This tray carries the live parts and the hinged lid of a three-pole, 690 V, 250 A fuse switch, and is bolted to a cabinet plate by four M6 bolts on 114 x 25 mm; 30,000 a year are needed, for storage at -25 to 70 °C. From the bolts' middle and the plate, poles are 57 mm apart, links up to 52 mm wide, and six contact tracks lie 14.5 mm up, each held by two 4.2 x 13 mm screws through 3 mm of copper (65 and 80.5 mm out above, 62.5 and 78 mm below) and ending in a 38 x 24 mm terminal, 102 mm out, that twists with 15 N m. The lid's 7.3 mm forks sit 103 mm below the middle, 52 mm up, with 7.1 mm guide pins at 33.2 mm radius and 72 degrees of travel; two shrouds, 163.4 mm wide, hook under the floor 54 to 66 mm out, and terminal covers slide on from both ends.

The tray has to insulate, locate and hinge, all in one piece, so I mould it in flame-retardant PA6-GF30, with slides for the side openings. Partitions 2 mm thick at the rim leave bays at least 55 mm wide there; with the draft, a 52 mm link still has about 1 mm on each side.

The floor is raised to between 6.5 and 9 mm, except in the middle channel, where 3.5 mm of plastic lies flat on the plate for the bolts. The track screws go into blind bosses: the pilot holes are 11.5 mm deep and leave 2 mm of plastic toward the plate.

Pockets round the terminals take the tightening torque; across 38 mm, 15 N m is about 395 N. Pegs of 7 mm carry the lid's forks, and curved slots in the 3.5 mm side walls guide its pins. Five vents a side, 4.5 mm wide, let heat out but keep a finger out.

CAD program (CadQuery, mm):

```python
"""Base."""

from math import asin, cos, degrees, radians, sin, tan
import cadquery as cq

HALF = 91
WALL, THIN, ROUND, DRAFT, SHUT_OFF = 2.5, 2, 1, 0.5, 3
PLAY, SEAM, SNUG, BARB, LEAD_IN = 0.3, 0.2, 0.1, 0.6, (1, 3)
LEAN = tan(radians(DRAFT))
PITCH = 57
POLES, BETWEEN = (-PITCH, 0, PITCH), (-PITCH / 2, PITCH / 2)
TRACK_Z = 14.5
TRACK_W = 26
JAW_Y = (40, 58)
SWING = 2.5  # the upper contacts and their screen stand so much further out, as the longest link swings past them
SCREW_YS = (62.5, 78)
SPRING_T = 1.6
SPRING_W = 16
TERMINAL_Y = 102
FRAME_L = 24
FRAME_W = 27
FRAME_SIDE = 5.5
BASE_END, RIM, SHELF_Y, SHELF_Z, SIDE_T = 117, 72, 91, 69, 3.5
VENT, VENT_Z, VENT_PITCH, VENTS = (46, 4.5), 44, 8, 5
PIVOT_Y, PIVOT_Z, GUIDE_R, GUIDE_W, GUIDE_ARC = -103, 52, 33.2, 7.5, (-51, -4)
SIGHT_ANGLE, SIGHT_D, DETENT_Y, DETENT_Z, DETENT_D = 15, 8, 58, 61, 6
VEE_Y, VEE_Z = 23, 52
EAR_Y, EAR_TOP, EAR_SLANT, SPRING_SEAT_X = 24, 84, 5, 10
FLOOR, CHANNEL_Y, BOLT_Y, BOLT_D = (6.5, 9), 22, 12.5, 6.6  # four M6 bolts to the plate
BOSS_D, BOSS_FOOT, PILOT_D, PILOT_DEPTH = 9, 1, 3.5, 11.5
POCKET_TOP, CABLE_W, GROOVE_DEPTH, EXIT_Y, WING_Y = 40, 28, 2, -8, (86.9, 89.6)
PEG_D, PEG_X, STOP_R, OPEN = 7, 82.2, 25, 72  # pivots and stops of the lid
TOE_Y = 109
CATCH_Y = (96, 100)
SHROUD_X = 81.7
SHROUD_Y = (37.8, 86)
HOOK_Y = (54, 66)
SPOKE_W = 13
SPOKE_ANGLE = -60
LATCH_W = 14
INSIDE = HALF - SIDE_T
JAW_MID = sum(JAW_Y) / 2
NEST_W, NEST_L = FRAME_W + 2 * FRAME_SIDE + 4 * PLAY, FRAME_L + 4 * PLAY


def about(width, middle=0):
    return middle - width / 2, middle + width / 2


def wider(span, by):
    return span[0] - by, span[1] + by


def both_sides(half):
    return [(-x, z) for x, z in reversed(half)] + half


def swung(radius, angle):
    """Y and Z of a point on a circle round the lid's pivot."""
    return PIVOT_Y + radius * cos(radians(angle)), PIVOT_Z + radius * sin(radians(angle))


STOP_ANGLE = SPOKE_ANGLE + OPEN + degrees(asin((SPOKE_W + PEG_D) / 2 / STOP_R))
PEGS = [(PIVOT_Y, PIVOT_Z), swung(STOP_R, STOP_ANGLE)]
NEST_WALLS = about(NEST_W + 2 * WALL), (WING_Y[0], BASE_END - 1)
BOSSES = [(x, at) for x in POLES for y in SCREW_YS for at in (y + SWING, -y)]


def pad(xs, ys, zs, at=(0,), angle=DRAFT):
    """A rectangle at the first Z, extended with draft to the second, and repeated at each offset in X."""
    width, length, depth = xs[1] - xs[0], ys[1] - ys[0], abs(zs[1] - zs[0])
    inset = depth * tan(radians(angle))
    # The wedge narrows along the plane's own Y, which points from the first Z to the second
    plane = cq.Plane((sum(xs) / 2, sum(ys) / 2, zs[0]), (1, 0, 0), (0, zs[0] - zs[1], 0))
    return (
        cq.Workplane(plane)
        .pushPoints([(u, 0) for u in at])
        .wedge(width, depth, length, inset, inset, width - inset, length - inset, centered=(True, False, True))
    )


def across(corners, xs):
    """A polygon in Y and Z, extruded over a span of X."""
    return cq.Workplane("YZ", origin=(xs[0], 0, 0)).polyline(corners).close().extrude(xs[1] - xs[0])


def along(corners, ys):
    """A polygon in X and Z, extruded over a span of Y."""
    return cq.Workplane("XZ", origin=(0, ys[0], 0)).polyline(corners).close().extrude(ys[0] - ys[1])


def round_room(room, zs):
    """Rounds the edges of a hollow, which are the inside corners of its moulding."""
    solid = room.solids().val()

    def is_corner(edge):
        middle = edge.Center()
        if not zs[0] < middle.z < zs[1]:
            return False
        normals = [face.normalAt() for face in edge.ancestors(solid, "Face").Faces()]
        return not solid.isInside(middle + (normals[0] - normals[-1]) * 0.05)

    return room.edges().filter(is_corner).fillet(ROUND)


def base_bay(xs):
    """A bay of the base, less the wings and the terminal pockets' walls."""
    bay = (
        pad(xs, about(2 * (BASE_END - WALL)), (RIM, FLOOR[1]))
        .union(pad(xs, about(2 * CHANNEL_Y), (RIM, SIDE_T)))
        .cut(pad(about(2 * PITCH), WING_Y, (FLOOR[1], RIM - 1)))
        .cut(pad(*NEST_WALLS, (FLOOR[1], POCKET_TOP), POLES))
    )
    return round_room(bay, (0, RIM - 0.5))


def guide_groove():
    """The groove by which the lid's guide pin leaves the side wall."""
    y, z = swung(GUIDE_R, GUIDE_ARC[1])
    knee_y, knee_z = swung(GUIDE_R - SIGHT_D / 2, STOP_ANGLE)
    exit_z = swung(GUIDE_R, GUIDE_ARC[0] + OPEN)[1] - GUIDE_W / 2
    outline = [(y + SIGHT_D / 2, z - 1), (y - SIGHT_D / 2, z - 1), (knee_y, knee_z), (knee_y - SIGHT_D / 2, RIM), (EXIT_Y, RIM),
               (y + SIGHT_D / 2 + 1, exit_z)]
    return pad((INSIDE - 1, INSIDE + GROOVE_DEPTH), (-SHELF_Y, 0), (RIM, z)).intersect(across(outline, (0, HALF)))


def guide_slot(depth, angle):
    """The curved guide slot in the side, with draft."""
    start, end = GUIDE_ARC
    middle = (start + end) / 2
    slot = cq.Workplane("YZ", origin=(HALF, 0, 0))
    for down in (0, depth):
        half = GUIDE_W / 2 - down * tan(radians(angle))
        outer, inner = GUIDE_R + half, GUIDE_R - half
        slot = (
            slot.workplane(offset=-down)
            .moveTo(*swung(outer, start))
            .threePointArc(swung(outer, middle), swung(outer, end))
            .tangentArcPoint(swung(inner, end), relative=False)
            .threePointArc(swung(inner, middle), swung(inner, start))
            .tangentArcPoint(swung(outer, start), relative=False)
            .close()
        )
    return slot.loft(ruled=True).mirror("XZ")


# A quarter of the base, with its bays
base = across([(0, 0), (0, RIM), (SHELF_Y - SEAM, RIM), (SHELF_Y, SHELF_Z),
               (BASE_END - SHELF_Z * LEAN, SHELF_Z - (BASE_END - SHELF_Y) * LEAN), (BASE_END, 0)], (0, HALF))
for xs in (about(PITCH - THIN), ((PITCH + THIN) / 2, INSIDE)):
    base = base.cut(base_bay(xs))
# Lead-in for the lid's latch
base = base.cut(along([(INSIDE + LEAD_IN[0], RIM), (INSIDE - LEAD_IN[0], RIM), (INSIDE - LEAD_IN[0], RIM - 2 * LEAD_IN[1])],
                      about(LATCH_W + 2 * WALL, DETENT_Y)))

# The hollow under the raised floor, the notches for the covers' toes, and the windows behind the pegs
hollow = pad(about(2 * INSIDE), (CHANNEL_Y + THIN, BASE_END - WALL), (0, FLOOR[0])).cut(
    pad(*NEST_WALLS, (FLOOR[0], FLOOR[0] - WALL), POLES))
base = base.cut(round_room(hollow, (1, FLOOR[1])))
base = base.cut(pad(about(THIN + 4 * PLAY), (TOE_Y, BASE_END + 1), (0, FLOOR[0]), BETWEEN, angle=SHUT_OFF))
for y, z in PEGS:
    spread = z * tan(radians(SHUT_OFF))
    window = pad(wider((PEG_X, INSIDE), spread), about(PEG_D + 2 * spread, -y), (0, z), angle=SHUT_OFF)
    base = base.cut(window.intersect(pad((0, INSIDE + z * LEAN), (0, BASE_END), (0, z))))

# Lead-ins on the wings behind the arc plates, terminal pockets, cable ways and bolt hole
edge = WING_Y[0] + (RIM - FLOOR[1]) * LEAN
for x in POLES:
    base = base.cut(across([(edge + LEAD_IN[0], RIM - 1), (edge - LEAD_IN[0], RIM - 1), (edge - LEAD_IN[0], RIM - 1 - 2 * LEAD_IN[1])],
                           about(NEST_W, x)))
pockets = pad(about(NEST_W + 2 * PLAY), about(NEST_L + 2 * PLAY, TERMINAL_Y), (RIM, FLOOR[0]), POLES)
base = (
    base.cut(pockets.edges("not >Z").fillet(ROUND))
    .cut(pad(about(CABLE_W), (WING_Y[0] - 1, BASE_END + 1), (RIM, TRACK_Z - 1), POLES))
    .cut(cq.Workplane("XY").moveTo(PITCH, BOLT_Y).circle(BOLT_D / 2).extrude(SIDE_T))
)

# Slot for the shroud's hook, barb for the cover, notch in the partition, and its ear between the fuses' end plates
base = (
    base.cut(pad((SHROUD_X - THIN - 1, SHROUD_X + SNUG), wider(HOOK_Y, PLAY), FLOOR[::-1]))
    .union(across([(CATCH_Y[0], SHELF_Z - SEAM), (CATCH_Y[0], SHELF_Z + BARB), (CATCH_Y[0] + 1, SHELF_Z + BARB),
                   (CATCH_Y[1], SHELF_Z - SEAM)], about(THIN, BETWEEN[1])))
    .cut(across(both_sides([(1, VEE_Z), (VEE_Y, RIM)]), (0, PITCH)))
    .union(pad(about(THIN), (EAR_Y, SHROUD_Y[0] + SWING), (RIM, EAR_TOP), BETWEEN[1:]))
    .cut(across(both_sides([(EAR_Y, RIM), (EAR_Y + EAR_SLANT, EAR_TOP)]), (0, PITCH)))
)

# Vents, curved guide slot and round holes in the side
sight_y, sight_z = swung(GUIDE_R, SIGHT_ANGLE)
holes = (
    cq.Workplane("YZ", origin=(HALF, 0, 0))
    .moveTo(-sight_y, sight_z).circle(SIGHT_D / 2)
    .moveTo(DETENT_Y, DETENT_Z).circle(DETENT_D / 2)
    .extrude(-SIDE_T - 1, taper=1)
)
vents = (
    cq.Workplane("YZ", origin=(HALF, 0, VENT_Z))
    .placeSketch(cq.Sketch().rarray(1, VENT_PITCH, 1, VENTS).rect(*VENT).reset().vertices().fillet(1))
    .extrude(-SIDE_T - 1, taper=1)
)
base = base.cut(guide_slot(SIDE_T + 1, 1)).cut(holes).cut(vents)

# Pivot and stop peg; the lid hangs on those of the lower end
base = base.union(
    cq.Workplane("YZ", origin=(PEG_X, 0, 0))
    .pushPoints([(-y, z) for y, z in PEGS])
    .circle(PEG_D / 2)
    .extrude(HALF - 1 - PEG_X)
)
for y, z in PEGS:
    base = base.cut(along([(PEG_X + SEAM, z), (PEG_X + 2 * SEAM, z + PEG_D / 2), (PEG_X - 1, z + PEG_D / 2),
                           (PEG_X - 1, z - PEG_D / 2), (PEG_X + 2 * SEAM, z - PEG_D / 2)], about(PEG_D + 1, -y)))

base = base.mirror("YZ", union=True).mirror("XZ", union=True)

# The grooves by which the lid's guide pins leave the side walls
groove = guide_groove()
base = base.cut(groove).cut(groove.mirror("YZ"))

# Spring seats
for y in (JAW_MID + SWING, -JAW_MID):
    for side in (-1, 1):
        base = base.union(pad(about(WALL, side * SPRING_SEAT_X), about(JAW_Y[1] - JAW_Y[0] + 4 * SEAM, y), (FLOOR[1], TRACK_Z), POLES))
    base = base.cut(pad(about(TRACK_W), about(SPRING_W + 2 * PLAY, y), (TRACK_Z, TRACK_Z - SPRING_T - SEAM), POLES))

# Blind bosses for the track screws
boss = (
    cq.Workplane("XZ")
    .polyline([(0, BOSS_FOOT), (BOSS_D / 2 - (FLOOR[0] - BOSS_FOOT) * LEAN, BOSS_FOOT), (BOSS_D / 2, FLOOR[0]),
               (BOSS_D / 2 - (TRACK_Z - FLOOR[0]) * LEAN, TRACK_Z), (0, TRACK_Z)])
    .close()
    .revolve(360, (0, 0, 0), (0, 1, 0))
)
for x, y in BOSSES:
    base = base.union(boss.translate((x, y, 0)))
base = base.cut(
    cq.Workplane("XY", origin=(0, 0, TRACK_Z)).pushPoints(BOSSES).circle(PILOT_D / 2).extrude(-PILOT_DEPTH)
)

result = base
```
